We need the front trim of a battery cabinet. It hides a screwed steel plate, lets air through, and comes off by hand at 20 to 60 N, with no tool. Datum: centre of the plate's front face, x across, z up, y rearward.

The case edge around the plate is 85 x 430 mm, flush with it. The plate is 1.2 thick. It has four slots, 5 wide in x and 12 high, at x ±22.35, z ±182; a round 8.3 hole at x 0, z -182; and an 8.3 x 10 hole, long in z, at x 0, z 182. Behind its front face 9 mm is free at the slots and 10 at the holes. In front stand four screw heads, 3.1 high, at x -34.2, z ±52.6 and ±160.6, and a steel tongue, 8 out, at z 0 from x -9 to 21.

Indoors, 0 to 40 °C, beside batteries: flame class V-0. 4,000 a year.

Slots, hooks and locating pegs in one piece call for a moulding; ABS V0 meets the flame class and bends without cracking. The wall is 2.5 mm.

Eight slots, 3.8 wide and 412 long, admit air. The bars between them are slender, so eleven cross ribs tie them. The ribs end 11 mm ahead of the plate, 3 clear of the tongue. Side slots add air and need two slides in the mould.

Two pointed pegs reach 9 mm past the plate's face and the hooks 5.5, so the pegs find their holes first. Each hook is 10 wide, 1.8 thick and free for about 12 mm. Its barb overlaps the slot's edge by 0.65, so the strain is 1.5 x 1.8 x 0.65 / 12² = 1.2%. The barb's back slopes at 55 degrees, so a pull at one end releases its two hooks: an estimated 36 to 53 N, to be tested. All four at once would take twice that. The outermost slots lie over the barbs, so a blade in the cavity forms them without more slides.

The model, in build123d:

```python
"""Bezel."""

from functools import cache
from math import radians, tan
from build123d import *

SIDES = (-1, 1)
X = Vector(1, 0, 0)
Y = Vector(0, 1, 0)
DRAFT = 0.6
SLOPE = tan(radians(DRAFT))
WIDTH = 85
HEIGHT = 430
THICK = 1.2
WALL, FRAME_DEPTH, END_R, EDGE_R, SKIN_DRAFT = 2.5, 19.5, 18, 2.5, 2
GRILLE_HALF, GRILLE_END, GRILLE_LOW, GRILLE_HIGH, GRILLE_R = 36.5, 213, 20.5, 29, 20
STEP_Z, STEP_R = (-22, -7), 16
SLOT_W, SLOT_PITCH, SLOT_END, BAR_DEPTH, BAR_R = 3.8, 7.5, 206, 5.5, 0.8
SLOT_X = [(i - 3.5) * SLOT_PITCH for i in range(8)]
SEAM_X, SEAM_W, SEAM_DEPTH = 32.5, 1, 0.5
RIM, SIDE_SLOT_END, GAP_X, GAP_Z, BRIDGE_W = 7, 204, 38.5, (-14, 203), 2.4
BRIDGE_Z = [7 + 27 * i for i in (-6, -4, -2, *range(8))]
RIB_W, RIB_BACK = 2, 11  # cross ribs behind the bridges
HOOK_X, HOOK_Z, HOOK_W, HOOK_T, HOOK_TIP, BARB, BARB_ANGLE = 24.6, 182, 10, 1.8, 5.5, 0.8, 55
PEG_D = 8
PEG_TIP = 9
PEG_POINT = 4


def outline(*corners):
    """A polygon; a corner's third number is its radius."""
    with BuildSketch() as sketch:
        Polygon(*(c[:2] for c in corners), align=None)
        for c in corners:
            if len(c) == 3:
                fillet(sketch.vertices().sort_by_distance((*c[:2], 0))[0], c[2])
    return sketch.sketch


def frame_profile(inset):
    """The bezel's frame from the side, so far under its skin."""
    end, depth = HEIGHT / 2 - inset, FRAME_DEPTH - inset
    front = end - depth * tan(radians(SKIN_DRAFT))
    return outline((0, -end), (0, end), (-depth, front, END_R - inset), (-depth, -front, END_R - inset))


def grille_profile(inset, end_inset=None):
    """The stepped grille from the side, so far under its skin."""
    end_inset = inset if end_inset is None else end_inset
    end, low, high = GRILLE_END - end_inset, GRILLE_LOW - inset, GRILLE_HIGH - inset
    lean, shift = tan(radians(SKIN_DRAFT)), inset * tan(radians(15))
    return outline((0, -end), (0, end), (-high, end - high * lean, GRILLE_R - inset), (-high, STEP_Z[1] + shift, STEP_R - inset),
                   (-low, STEP_Z[0] + shift, STEP_R + inset), (-low, low * lean - end, GRILLE_R - inset))


def drafted(profile, half, edge=0):
    """A side profile made solid between leaning sides, with rounded edges."""
    front = half - 40 * tan(radians(SKIN_DRAFT))
    with BuildPart() as body:
        with BuildSketch(Plane.YZ):
            add(profile)
        extrude(amount=WIDTH, both=True)
        with BuildSketch():
            add(outline((-half, 0), (-front, -40), (front, -40), (half, 0)))
        extrude(amount=HEIGHT, both=True, mode=Mode.INTERSECT)
        if edge:
            fillet([e for e in body.edges() if abs(e.center().X) > 1 and e.center().Y < -0.01], edge)
    return body.part


@cache
def bezel_skin():
    with BuildPart() as skin:
        add(drafted(grille_profile(0), GRILLE_HALF, BAR_R))
        with BuildSketch(*(Plane.YZ.offset(s * SEAM_X) for s in SIDES)):
            Rectangle(3 * GRILLE_HIGH, HEIGHT)
            add(grille_profile(SEAM_DEPTH), mode=Mode.SUBTRACT)
        extrude(amount=SEAM_W / 2, both=True, mode=Mode.SUBTRACT)
        add(drafted(frame_profile(0), WIDTH / 2, EDGE_R))
    return skin.part


@cache
def bezel_room():
    """The hollow behind the bezel; it breaks out on both sides under the raised grille."""
    with BuildPart() as room:
        with BuildSketch(Plane.YZ):
            add(grille_profile(WALL))
            add(outline((-8, GAP_Z[0] - 1), (-8, GAP_Z[1] + 1), (-GRILLE_HIGH, GAP_Z[1]), (-GRILLE_HIGH, GAP_Z[0])), mode=Mode.INTERSECT)
        extrude(amount=GAP_X, both=True)
        add(bezel_skin(), mode=Mode.INTERSECT)
        add(drafted(frame_profile(WALL), WIDTH / 2 - WALL))
        add(drafted(grille_profile(WALL), GRILLE_HALF - WALL))
        with BuildSketch(Plane.YZ):  # the bars are deeper than the wall
            with Locations((-RIB_BACK, 0)):
                Rectangle(GRILLE_HIGH, HEIGHT, align=(Align.MAX, Align.CENTER))
            add(grille_profile(BAR_DEPTH, WALL), mode=Mode.SUBTRACT)
        extrude(amount=SLOT_X[-1], both=True, mode=Mode.SUBTRACT)
    return room.part


def side_slot():
    with BuildSketch() as slot:
        add(frame_profile(WALL))
        with Locations((-RIM, 0)):
            Rectangle(FRAME_DEPTH, 2 * SIDE_SLOT_END, align=(Align.MAX, Align.CENTER), mode=Mode.INTERSECT)
    return slot.sketch


def hook_face(root):
    """A hook's outer face, from the back of its bar to the barb's crest; the outermost slot lies over it."""
    x, y = HOOK_X + 0.1, THICK - 0.1
    return [(SLOT_X[-1] - SLOT_W / 2 + (GRILLE_HIGH + root) * SLOPE, root), (x, y), (x + BARB, y + BARB / tan(radians(BARB_ANGLE)))]


HOOKS = [(-HOOK_Z, BAR_DEPTH - GRILLE_LOW), (HOOK_Z, BAR_DEPTH - GRILLE_HIGH)]  # height and root


def hook_pair(z, root):
    inner, half = HOOK_X - HOOK_T, HOOK_W / 2
    side = [(root, half + 0.3), (HOOK_TIP - 3, half - 0.1), (HOOK_TIP, half - 2)]
    with BuildPart() as hooks:
        with BuildSketch(Plane.XY.offset(z)):
            add(outline(*hook_face(root), (inner + 1.1, HOOK_TIP), (inner + 0.3, HOOK_TIP), (inner, -RIB_BACK), (inner - 1.5, root)))
        extrude(amount=HOOK_W, both=True)
        with BuildSketch(Plane.YZ):
            add(outline(*((y, z + s * w) for s in SIDES for y, w in side[::-s])))
        extrude(amount=WIDTH, mode=Mode.INTERSECT)
        mirror(about=Plane.YZ)
    return hooks.part


def braced_peg(z, root):
    """A rib that braces a pair of hooks, and on it a pointed cross that finds the front plate before they do."""
    with BuildPart() as peg:
        with BuildSketch(Plane((0, root, z), x_dir=X, z_dir=Y)):
            Rectangle(2 * HOOK_X - HOOK_T, RIB_W)
            Rectangle(RIB_W, PEG_D + 1)
        extrude(amount=PEG_TIP - root, taper=DRAFT)
        with BuildSketch(Plane.XY.offset(z)):
            add(outline((0, root), (HOOK_X, root), (HOOK_X, -RIB_BACK), (PEG_D / 2 + 0.15, -RIB_BACK), (PEG_D / 2 - 0.05, PEG_TIP - PEG_POINT), (1.2, PEG_TIP), (0, PEG_TIP)))
        revolve(axis=Axis((0, 0, z), Y), mode=Mode.INTERSECT)
    return peg.part


front = Plane.XZ.offset(GRILLE_HIGH)
with BuildPart() as ribs:
    with BuildSketch(front), Locations(*((0, z) for z in BRIDGE_Z)):
        Rectangle(WIDTH, RIB_W)
    extrude(amount=RIB_BACK - GRILLE_HIGH, taper=DRAFT)
    add(bezel_room(), mode=Mode.INTERSECT)
with BuildPart() as bezel:
    add(bezel_skin())
    with BuildSketch(front), Locations(*((x, 0) for x in SLOT_X)):
        Rectangle(SLOT_W, 2 * SLOT_END)
    extrude(amount=-GRILLE_HIGH, taper=DRAFT, mode=Mode.SUBTRACT)
    lips = [e for e in bezel.edges() if e.center().Y < -RIB_BACK and abs(e.center().Z) < SLOT_END - 1]
    fillet([e for e in lips if min(abs(e.center().X - x) for x in SLOT_X) < 0.6 * SLOT_W], BAR_R)
    add(bezel_room(), mode=Mode.SUBTRACT)
    with BuildSketch(*(Plane.YZ.offset(s * WIDTH / 2) for s in SIDES)):
        add(side_slot())
        with Locations(*((0, z) for z in BRIDGE_Z)):
            Rectangle(WIDTH, BRIDGE_W, mode=Mode.SUBTRACT)
    extrude(amount=2 * WALL, both=True, mode=Mode.SUBTRACT)
    add(ribs.part)
    for z, root in HOOKS:
        add([hook_pair(z, root), braced_peg(z, root)])

result = bezel.part
```
